Two handle plates, 1.5 mm thick and 11.7 mm apart inside, need a permanent tie that also carries a torsion spring and gives each wooden handle cover its screw thread. The plates have 4.5 mm holes, countersunk 0.5 mm deep at 90° outside, and nothing may stand proud of them, since the wood lies flat there. The coil is 7.5 mm inside, 10.5 mm outside and 5 mm high. It lies against the rear plate, pulls sideways with about 80 N and must not tip. An M2 screw enters 4.8 mm from each outer face and is tightened to only 0.05 Nm. Damp outdoor use; 60,000 a year.

A turned 304 post does all three jobs in one piece. Its body is 7 mm across, which leaves the coil 0.5 mm to tighten in. From 5.35 mm above the rear plate, the post thickens to a 10 mm collar that runs up to the front plate. The coil therefore has about 0.3 mm of end play and stays square.

At each end a spigot enters the plate. It is turned straight and 4.4 mm across, to enter the 4.5 mm hole with play. A mouth 3 mm wide and 1 mm deep leaves a wall of 0.7 mm, thin enough to flare into the countersink and finish flush under the wood. The model shows the post after this, with its spigots swelled to 4.5 mm and flared to 5.5 mm; it can't be turned that way, as it would not enter the plates.

The M2 threads begin below that mouth, so flaring does not crush them, and run to 5.5 mm deep for a screw that enters 4.8 mm. A 1.6 mm hole goes right through and serves both threads.

The model, in CadQuery:

```python
"""Post, drawn as set, with its ends flared. z = 0 lies midway between the plates, 5.85 mm from each, and +Z points to the front plate.
end: (radius, z) of a spigot, from its shoulder outward."""

import cadquery as cq

PLAY = 0.025
PLATE_T = 1.5
SCREW_D = 2
SCREW_PITCH = 0.4
POST_D, COLLAR_D, COLLAR_Z, POST_THREAD_L = 7, 10, -0.5, 5.5  # the collar keeps the coil square
SPIGOT_D, SPIGOT_FLARE, SPIGOT_MOUTH = 4.5, 0.5, (3, 1)  # the post's hollow ends are flared flush into the plates
TOOL_T = 2
DRIVER_T = 4
DIVIDER_T = 0.5
LAYERS = [TOOL_T, DIVIDER_T, DRIVER_T, DIVIDER_T, TOOL_T, DIVIDER_T, TOOL_T]
ROOM = sum(LAYERS) + PLAY * (len(LAYERS) + 1)
LINER_Z = ROOM / 2 + PLATE_T
POST_END = [(SPIGOT_D / 2, ROOM / 2), (SPIGOT_D / 2, LINER_Z - SPIGOT_FLARE), (SPIGOT_D / 2 + SPIGOT_FLARE, LINER_Z)]

end = POST_END

r, top = POST_D / 2, end[-1][1]
side = [*[(x, -z) for x, z in end[::-1]], (r, -ROOM / 2), (r, COLLAR_Z), (COLLAR_D / 2, COLLAR_Z), (COLLAR_D / 2, ROOM / 2), *end]
post = (
    cq.Workplane("XZ")
    .polyline([(0, -top), *side, (0, top)])
    .close()
    .revolve(360, (0, 0), (0, 1))
    .faces(">Z")
    .workplane()
    .hole(SCREW_D - SCREW_PITCH)
)
for face in (">Z", "<Z"):
    post = (
        post.faces(face)
        .workplane()
        .cboreHole(SCREW_D, SPIGOT_MOUTH[0], SPIGOT_MOUTH[1] + top - LINER_Z, POST_THREAD_L + top - LINER_Z)
    )

result = post
```
